A rackmount battery frame has live bus bars (up to 205 V) and fans in its rear compartment. This part closes the compartment from above and comes off for service with a screwdriver. Sizes in mm: x from the frame's middle, y forward from its rear edge, z up from its underside.

- Side walls: 1.2 thick, inner faces at x = ±216.3, tops at z = 129. Each has a countersunk M3 hole at y = 50, z = 121.5.
- Cross flanges in front and behind, upper faces at z = 128.8, with M3 threads at x = 0 and ±137, y = 101.25 and 8.5.
- The fixed top cover ends at y = 108.
- All eight screws are M3 x 4 with a small undercut countersunk head, 4.7 across.
- Other flanges occupy the side walls' inner faces below z = 114.5.
- Nothing may stand above z = 131.675, where the next rack unit begins.
- 2,000 a year, with no dedicated tool. The deburring tumbler takes 300 mm.

The cover has to bridge 432.6 mm between the walls, sit on two flanges and stay flat on top. A shallow U of 1.2 mm galvanised sheet does this. Its top lies at z = 130, and its two sides reach 13.5 mm down inside the walls, ending 2 mm above the other flanges. It is 432.2 mm wide: the full 432.6 mm would leave no play between the walls, and a bent width easily strays by 0.2 mm. The side screws close the 0.2 mm left on each side.

It is 107.6 mm long, which leaves a 0.4 mm seam to the fixed cover. Six holes in the top are countersunk to 4.7 mm, so the screw heads lie flush under the next unit. The side screws come from outside and need threads in the cover. Bare sheet would give an M3 screw only 2.4 turns, so each hole is drawn into a collar 1.1 mm deeper, which makes 4.6 turns.

Turret punching and two bends need no tool of their own. The flat is too long for the tumbler, so it is brushed on both faces before bending.

The part in build123d (millimetres):

```python
"""Rear cover. Here y runs rearward from the frame's front, so the brief's y is 680 less this one."""

from build123d import *

RIGHT = (1, 0, 0)
REAR = (0, 1, 0)
UP = (0, 0, 1)
SIDES = (1, -1)
WIDTH, HEIGHT, DEPTH = 435, 130, 680
SHEET = 1.2
OUT_X = WIDTH / 2
IN_X = OUT_X - SHEET
FLANGE, FLANGE_FIX = 13.5, 8.5  # a flange's edge and its fasteners, from the outside of the bend
COVER_EDGE_Z, COVER_FIX_Z = HEIGHT - FLANGE, HEIGHT - FLANGE_FIX
SEAM_Y = 572
SEAM_GAP = 0.4
SIDE_PLAY = 0.2  # to each side wall, for the bends' tolerance; the side screws close it
SIDE_VENT_Y = 630
SINK_D = 4.7
SINK_HOLE_D = 3.4
COLLAR_H = {2: 0.8, 3: 1.1}  # by thread size
SERVICE_XS = (-137, 0, 137)
PANEL_SCREW_Y = DEPTH - FLANGE_FIX


def spot(x, y, z, out, along=None):
    """A place whose z axis points out of a face, toward the head of a fastener."""
    return Plane((x, y, z), along or (REAR if out[0] else RIGHT), out).location


def on_sides(points, x=OUT_X):
    return [spot(s * x, y, z, (s, 0, 0)) for s in SIDES for y, z in points]


def lifted(spots, height):
    return [p * Pos(0, 0, height) for p in spots]


COVER_FRONT_SCREWS = [spot(x, SEAM_Y + FLANGE / 2, HEIGHT, UP) for x in SERVICE_XS]
COVER_REAR_SCREWS = [spot(x, PANEL_SCREW_Y, HEIGHT, UP) for x in SERVICE_XS]
COVER_SIDE_SCREWS = on_sides([(SIDE_VENT_Y, COVER_FIX_Z)])


def rounds(spots, d, z0, z1, end_d=None, mode=Mode.ADD):
    """A cylinder at each spot from z0 up to z1 on its axis, or a cone from d to end_d."""
    with Locations(*lifted(spots, (z0 + z1) / 2)):
        if end_d is None:
            Cylinder(d / 2, z1 - z0, mode=mode)
        else:
            Cone(d / 2, end_d / 2, z1 - z0, mode=mode)


def bores(spots, d, z0, z1, end_d=None):
    rounds(spots, d, z0, z1, end_d, Mode.SUBTRACT)


def countersinks(spots, t, hole=SINK_HOLE_D, sink=SINK_D):
    bores(spots, hole, -t, 0)
    bores(spots, hole, (hole - sink) / 2, 0, sink)


def collars(spots, under, t, d=3):
    """Extruded and tapped collars, in a sheet that lies so far under the spots."""
    rounds(spots, d + t, -under - t - COLLAR_H[d], -under - t)
    bores(spots, d, -under - t - COLLAR_H[d], -under)


def facing_front(y):
    """A sketch plane in x and z."""
    return Plane.XZ.offset(-y)


def fold(plane, path, t, length, *radii):
    """Bent sheet: path is one face of its section, and the metal lies to the left of it. radii: inside each bend, if not t."""
    near = [Vector(p) for p in path]
    lefts = [(b - a).normalized().rotate(Axis.Z, 90) for a, b in zip(near, near[1:])]
    far = [p + (a + b) * t / (1 + a.dot(b)) for p, a, b in zip(near, lefts[:1] + lefts, lefts + lefts[-1:])]
    with BuildSketch(plane) as section:
        Polygon(*near, *far[::-1], align=None)
        for corners, a, b, inner in zip(zip(near[1:], far[1:]), lefts, lefts[1:], radii or [t] * len(path)):
            for corner, r in zip(corners, (inner + t, inner) if a.cross(b).Z > 0 else (inner, inner + t)):
                fillet(section.vertices().sort_by_distance(corner)[0], r)
    extrude(section.sketch, length, dir=plane.z_dir)


COVER_X = IN_X - SIDE_PLAY
COVER_SECTION = [(COVER_X, COVER_EDGE_Z), (COVER_X, HEIGHT), (-COVER_X, HEIGHT), (-COVER_X, COVER_EDGE_Z)]

with BuildPart() as cover:
    fold(facing_front(DEPTH), COVER_SECTION, SHEET, DEPTH - SEAM_Y - SEAM_GAP)
    countersinks(COVER_FRONT_SCREWS + COVER_REAR_SCREWS, SHEET)
    collars(COVER_SIDE_SCREWS, SHEET + SIDE_PLAY, SHEET)

result = cover.part
```
